The top of an enclosed slide has a slot 41 mm wide along its 350 mm body, and the carriage reaches through it. This strip closes the slot and is lifted only inside the carriage.

Measured from the centreline, magnetic strips 3 wide lie under it at ±23.3, and raised edges leave 52 mm between them. M3 clamp screws stand at ±16.5, 4.6 mm from each end of the body. Inside the carriage two guides of 50 mm radius raise the strip 7.5 mm up an 18 degree ramp, and two rollers lay it flat again. It must be drawn taut with 15 N at assembly. Every stroke bends it both ways, at up to 500 mm/s, in dusty air. One per slide, 1,000 a year.

Bending, not tension, sizes this part. At 0.1 mm thick, the 50 mm guides put 190,000 × 0.05 / 50 = 190 MPa in it; at 0.3 mm they would put 570. Under the rollers it curves back to about 32 mm radius, near 300 MPa. Full-hard 301 should endure about 550, which a life test must confirm. The pull of 15 N adds only 3 MPa.

Cold rolling also makes 301 magnetic, so the strips beneath can hold it down.

A width of 50 mm overlaps the slot by 4.5 mm a side, covers the magnets and leaves 1 mm to each raised edge. The ends stop 1 mm short of the body's. The four screw holes are slots, 1.6 mm longer than wide, so the strip can be drawn taut before it is clamped. It is punched and sheared from coil and is flat when free; all its bows are elastic.

The model, in CadQuery:

```python
"""Dust strip. Flat when free; drawn as the carriage lifts it. Origin under the carriage's middle."""

import math
import cadquery as cq

CLEAR = {2.5: 2.9, 3: 3.4, 4: 4.5, 5: 5.5}
CARRIAGE_Y = 68
BODY_L = 350
STRIP_W, STRIP_T, STRIP_END = 50, 0.1, 1  # full-hard strip with rounded edges, magnetic from its cold rolling
STRIP_SET = 1.6  # slots under the clamps, by which it is drawn taut with 15 N
CREST_Y, STRIP_R, STRIP_ANGLE, STRIP_RAMP = 16, 50, 18, 8.5  # its way through the carriage
CLAMP_X, CLAMP_Y = 16.5, 4.6


def sin(degrees):
    return math.sin(math.radians(degrees))


def cos(degrees):
    return math.cos(math.radians(degrees))


SIDES = (1, -1)
STRIP_RISE = (2 * STRIP_R + STRIP_T) * (1 - cos(STRIP_ANGLE)) + STRIP_RAMP * sin(STRIP_ANGLE)
STRIP_FOOT_Y = CREST_Y + (2 * STRIP_R + STRIP_T) * sin(STRIP_ANGLE) + STRIP_RAMP * cos(STRIP_ANGLE)


def face_of(lift):
    """The strip's lower face (lift 0) or upper face, from the crest down to the foot."""
    crest, foot = cq.Vector(CREST_Y, STRIP_RISE - STRIP_R), cq.Vector(STRIP_FOOT_Y, STRIP_T + STRIP_R)
    turns = [cq.Vector(sin(a), cos(a)) for a in (0, STRIP_ANGLE / 2, STRIP_ANGLE)]
    points = [crest + t * (STRIP_R + lift) for t in turns]
    points += [foot - t * (STRIP_R + STRIP_T - lift) for t in reversed(turns)]
    return [(v.x, v.y) for v in points]


near, far = STRIP_END - CARRIAGE_Y, BODY_L - STRIP_END - CARRIAGE_Y

# along the lower face to the far end, and back along the upper face
outline = cq.Workplane("YZ").moveTo(near, 0)
for lift, side, end in ((0, 1, far), (STRIP_T, -1, near)):
    half = face_of(lift)
    p = [(-side * y, z) for y, z in reversed(half)] + [(side * y, z) for y, z in half]
    for i in range(0, len(p), 3):
        outline = outline.lineTo(*p[i]).threePointArc(p[i + 1], p[i + 2])
    outline = outline.lineTo(end, lift).lineTo(end, STRIP_T - lift)
strip = outline.close().extrude(STRIP_W / 2, both=True)

slots = (
    cq.Workplane("XY")
    .pushPoints([(s * CLAMP_X, y - CARRIAGE_Y) for s in SIDES for y in (CLAMP_Y, BODY_L - CLAMP_Y)])
    .slot2D(STRIP_SET + CLEAR[3], CLEAR[3], 90)
    .extrude(STRIP_T)
)

result = strip.cut(slots)
```
